- Lower half of a small case on the back of the wrist, where one air hose splits into five tubes.
- Datum: centre of the case, at the top of its pad; x toward the fingers, y across the wrist.
- Below: a glued pad, 26 × 20 mm, centred at x = 8. The wrist falls away by 8 mm or more at y = ±40.
- Above: a cover with an 82 × 46 mm rim at z = 7.5. Its 4.4 mm bosses reach down to z = 4.2 at y = ±33. Screws 2.2 × 13 mm, heads 4.2 mm wide and 1.8 mm high, come from below and must not touch the cuff.
- Inside: a distributor 7 mm wide, 59 mm long across the wrist, underside at z = 3.75.
- 6 mm tubes leave at z = 7.5: front y = 26, 9, -9, -26; rear y = 24, -26. Tugs on them must not reach the distributor.
- 30,000 a year.

A flat bottom would rock on the wrist, so the underside is an arch of 110 mm radius across it, rounded by 2 mm along its lower edge. The arch is nearly flat over the 20 mm pad, where the glue needs it.

ABS glues well and moulds cleanly at a 1.2 mm wall. The mould parts at the rim: one side forms the arch and the screw wells, the other the inside.

The screw heads seat at z = -1.5, while the arch at y = 33 lies near z = -5. The heads are therefore sunk by about 1.7 mm, clear of the cuff. Each post ends in a 1 mm deep cup that takes the cover's boss and lines up the halves.

Two ribs at y = ±16 cradle the distributor between lips 7.3 mm apart. The tube notches are cut for 5.5 mm, so the closed case pinches each 6 mm tube and takes the tugs.

The part in FreeCAD (millimetres):

```python
"""Manifold base."""

import math
import FreeCAD as App
import Part
from FreeCAD import Vector

DRAFT = 1
TUBE_D = 6
TUBE_PINCH = 0.5                                # the case grips each tube where it leaves
CASE_OUTLINE = [((-23, 0), 80), ((-21, 37), 4), ((-1, 41.5), 25), ((19, 37), 9), ((23.5, 0), 70)]      # half the plan: corners and their radii
CASE_WALL = 1.2
CASE_SEAM = 7.5
CASE_ARCH = 110
CASE_ROUND = 2                                  # the edge round its underside; the corner inside is a wall less
PORTS_FRONT, PORTS_REAR = (26, 9, -9, -26), (24, -26)
SCREW_Y, SCREW_SEAT = 33, -1.5
SCREW_D = 2.2
BOSS_D, BOSS_MEET, POST_D, POST_CUP = 4.4, 4.2, 6.4, 1      # the cover's bosses stand in cups on the base's posts
RIB_Y = 16
GALLERY = (7, 59, 7.5)                          # the distributor


def case_plan(inset, z):
    """The plan's wire at height z, with its rounded corners, moved inwards by inset."""
    corners = CASE_OUTLINE + [((x, -y), r) for (x, y), r in CASE_OUTLINE[-2:0:-1]]
    corners = corners[::-1]
    points = [Vector(x, y, z) for (x, y), _ in corners]
    arcs = []
    for i, (_, radius) in enumerate(corners):
        p = points[i]
        u = (points[i - 1] - p).normalize()
        v = (points[(i + 1) % len(points)] - p).normalize()
        middle = (u + v).normalize()
        half = u.getAngle(v) / 2
        centre = p + middle * (radius / math.sin(half))
        reach = radius / math.tan(half)
        scale = (radius - inset) / radius
        arcs.append((centre + (p + u * reach - centre) * scale,
                     centre - middle * (radius - inset),
                     centre + (p + v * reach - centre) * scale))
    edges = []
    for i, (start, mid, end) in enumerate(arcs):
        edges.append(Part.Arc(start, mid, end).toShape())
        edges.append(Part.LineSegment(end, arcs[(i + 1) % len(arcs)][0]).toShape())
    return Part.Wire(edges)


def base_form(inset):
    """The base's outside, or with an inset the room in it."""
    depth = CASE_SEAM + 9
    top = case_plan(inset, CASE_SEAM)
    bottom = case_plan(inset + depth * math.tan(math.radians(3)), CASE_SEAM - depth)
    form = Part.makeLoft([top, bottom], True, True)
    arch = Part.makeCylinder(CASE_ARCH + inset, 60)
    arch.Placement = App.Placement(Vector(-30, 0, -CASE_ARCH), App.Rotation(Vector(0, 1, 0), 90))
    form = form.cut(arch)
    edges = [e for e in form.Edges if all(v.Z < inset + 1 for v in e.Vertexes)]
    return form.makeFillet(CASE_ROUND - inset, edges)


def port_notches():
    return [Part.makeCylinder((TUBE_D - TUBE_PINCH) / 2, 12, Vector(way * 22 - 6, y, CASE_SEAM), Vector(1, 0, 0))
            for way, ys in ((1, PORTS_FRONT), (-1, PORTS_REAR)) for y in ys]


def post(y, diameter, low, high, draft):
    """A drafted boss or core pin: `diameter` at z = low, growing by draft on the way to high."""
    grown = diameter / 2 + abs(high - low) * math.tan(math.radians(draft))
    (z1, r1), (z2, r2) = sorted([(low, diameter / 2), (high, grown)])
    return Part.makeCone(r1, r2, z2 - z1, Vector(0, y, z1))


def cradle(y, root, seat, lip):
    """A rib that stands on z = root and holds the distributor at z = seat between two lips."""
    sections = []
    for z in (root, lip):
        inset = (z - root) * math.tan(math.radians(DRAFT / 2))
        dx = (GALLERY[0] + 4) / 2 - inset
        dy = CASE_WALL / 2 - inset
        sections.append(Part.makePolygon([
            Vector(-dx, y - dy, z), Vector(dx, y - dy, z), Vector(dx, y + dy, z),
            Vector(-dx, y + dy, z), Vector(-dx, y - dy, z)]))
    rib = Part.makeLoft(sections, True, True)
    width = GALLERY[0] + 0.3
    return rib.cut(Part.makeBox(width, 2, 2 * abs(lip - seat), Vector(-width / 2, y - 1, seat)))


GALLERY_LOW = CASE_SEAM - GALLERY[2] / 2


def base_wells():
    return [post(side * SCREW_Y, 5.4, SCREW_SEAT, -8, 4) for side in (1, -1)]


base = base_form(0).cut(base_form(CASE_WALL))
for side in (1, -1):
    y = side * SCREW_Y
    boss = post(y, 7.6, SCREW_SEAT + CASE_WALL, -8, 2).common(base_form(CASE_WALL / 2))
    base = base.fuse(boss).fuse(post(y, POST_D, BOSS_MEET + POST_CUP, SCREW_SEAT, DRAFT)).removeSplitter()
    base = base.cut(post(y, BOSS_D + 0.25, BOSS_MEET, CASE_SEAM, DRAFT))
    base = base.cut(post(y, SCREW_D + 0.3, SCREW_SEAT - 1, BOSS_MEET + 1, DRAFT / 2))
    base = base.fuse(cradle(side * RIB_Y, -0.6, GALLERY_LOW, GALLERY_LOW + 2)).removeSplitter()
for tool in base_wells() + port_notches():
    base = base.cut(tool)

result = base.removeSplitter()
Part.show(result)
```
